A rover's dock rolls 20 degrees each way about a lengthwise axis, and a brake on the moving side holds it with up to 33 N m through an 18-tooth pinion, module 1.25 and 20 degrees, whose axis lies 105 mm from the roll axis. This part is what the pinion works against: it sits on a fixed plate, beside a bearing ring 120 mm across that stands 13.5 mm proud of the plate, and the plate has two M5 threads 76 mm from the axis, 18 degrees either side of the pinion's middle position. The pinion's teeth reach from 1 mm to 16 mm off the plate. Dust gets at the teeth, and the yearly need is two.

The pinion never leaves a 40 degree arc, so a full gear would be mostly idle metal. A 105 mm centre distance asks for a 150-tooth gear, and 40 degrees of that is 17 teeth. I keep 23, which leaves three spare at each end for the teeth that share the mesh.

The blank is laser-cut from 7075-T6 plate, hobbed on a fixture and hard anodised against the dust. It is 12 mm thick, so it stays 1.5 mm below the bearing ring's face. The tooth force is 33 / 0.094 = 350 N, only about 55 MPa at the root over the 11 mm that mesh.

Its inner edge is a 120.1 mm arc that rests against the bearing ring. That sets the centre distance without dowels. Two counterbored M5 screws hold it down, with their heads sunk out of the way and about 11 mm of metal on either side, toward the teeth and toward the ring.

The part in CadQuery (millimetres):

```python
"""Roll sector; z runs along the roll axis into the plate, whose face is z = 0, and +x points to the pinion's middle position."""

from math import acos, cos, degrees, pi, radians, sin, tan
import cadquery as cq

CLEAR = {3: 3.4, 4: 4.5, 5: 5.5, 6: 6.6, 8: 9}
COUNTERBORE = {4: 8, 5: 9.5, 6: 11}
PILOT_PLAY = 0.05
MODULE, PRESSURE_ANGLE, BACKLASH = 1.25, 20, 0.06
YAW_TEETH = 150
CROSS_OD = 120
SECTOR_T = 12
SECTOR_TEETH = 23
SECTOR_SCREW_R = 76
SECTOR_SCREW_ANGLE = 18


def both(v):
    return (-v, v)


def polar(r, angle):
    return (r * cos(radians(angle)), r * sin(radians(angle)))


def sector_outline(count, teeth, seat):
    """Outline of a spur gear's sector with its middle tooth on +x, cut through the tooth gaps."""
    pitch = MODULE * count / 2
    base, tip, root = pitch * cos(radians(PRESSURE_ANGLE)), pitch + MODULE, pitch - 1.25 * MODULE
    involute = lambda r: tan(acos(base / r)) - acos(base / r)
    half = lambda r: degrees((pi * MODULE / 2 - BACKLASH) / 2 / pitch + involute(pitch) - involute(r))
    step, end = 360 / count, 180 * teeth / count

    outline = cq.Workplane("XY").moveTo(*polar(seat / 2, -end)).lineTo(*polar(root, -end))
    angle = -end
    for k in range(teeth):
        middle = (k - (teeth - 1) / 2) * step
        at = lambda r, side: polar(r, middle + side * half(r))
        outline = (
            outline
            .threePointArc(polar(root, (angle + middle - half(root)) / 2), at(root, -1))
            .threePointArc(at(pitch, -1), at(tip, -1))
            .threePointArc(polar(tip, middle), at(tip, 1))
            .threePointArc(at(pitch, 1), at(root, 1))
        )
        angle = middle + half(root)
    return (
        outline
        .threePointArc(polar(root, (angle + end) / 2), polar(root, end))
        .lineTo(*polar(seat / 2, end))
        .threePointArc((seat / 2, 0), polar(seat / 2, -end))
        .close()
    )


SECTOR_HOLES = [polar(SECTOR_SCREW_R, angle) for angle in both(SECTOR_SCREW_ANGLE)]
SECTOR_SEAT = CROSS_OD + 2 * PILOT_PLAY

sector = (
    sector_outline(YAW_TEETH, SECTOR_TEETH, SECTOR_SEAT)
    .extrude(-SECTOR_T)
    .faces("<Z")
    .workplane(origin=(0, 0, -SECTOR_T))
    .pushPoints(SECTOR_HOLES)
    .cboreHole(CLEAR[5], COUNTERBORE[5], 5 + 0.4)
)

result = sector
```
